- Job: tie the two long sides of a welded machine base together, across its width.
- Neighbours: two upright posts of 80 mm square tube, 4 mm wall. Their inner faces are parallel and 1,000 mm apart.
- Heights from the floor: four pieces have their axis at 120 mm. The fifth has its top face at 690 mm, level with the posts' tops, and a lengthwise 80 mm tube rests on its middle. Beside one post it also carries a 25 × 40 mm bumper block, which is tied to the base's long side as well.
- Loads: up to 6 kN along the piece when boards are pushed against the base. At worst 3.4 kN sideways at mid-length, from a drive that accelerates along the base; 4.3 kN the same way on the bumper block.
- Indoors, wood dust.
- 300 a year.

The piece is a strut and a short beam, so a closed section suits both jobs. I take the posts' own size, 80 × 80 × 4 mm square tube in S235: the faces meet flush for welding, and the shop stocks one section.

It is sawn square to 1,000 mm, with no holes, and painted with the finished frame.

If one tube took the whole 3.4 kN at its middle as a simple beam, the moment would be 3,400 × 1,000 / 4 = 850 N·m. With a section modulus of about 28 cm³ that gives 30 MPa, and the middle moves about 0.3 mm. The bumper's 4.3 kN acts only 20 mm from a post, so it bends the tube far less. The 6 kN push adds 6,000 / 1,175 mm² = 5 MPa. A thinner wall would carry this too, but it would be a second tube size to stock and a thinner edge to weld against a 4 mm post.

CAD program (CadQuery, mm):

```python
"""Cross tube."""

import cadquery as cq

BASE_W = 1160
TUBE, TUBE_WALL, TUBE_R = 80, 4, 8  # EN 10219 square tube

length = BASE_W - 2 * TUBE
bore = TUBE - 2 * TUBE_WALL

outer = cq.Workplane("YZ").rect(TUBE, TUBE).extrude(length).edges("|X").fillet(TUBE_R)
inner = cq.Workplane("YZ").rect(bore, bore).extrude(length).edges("|X").fillet(TUBE_R - TUBE_WALL)

result = outer.cut(inner)
```
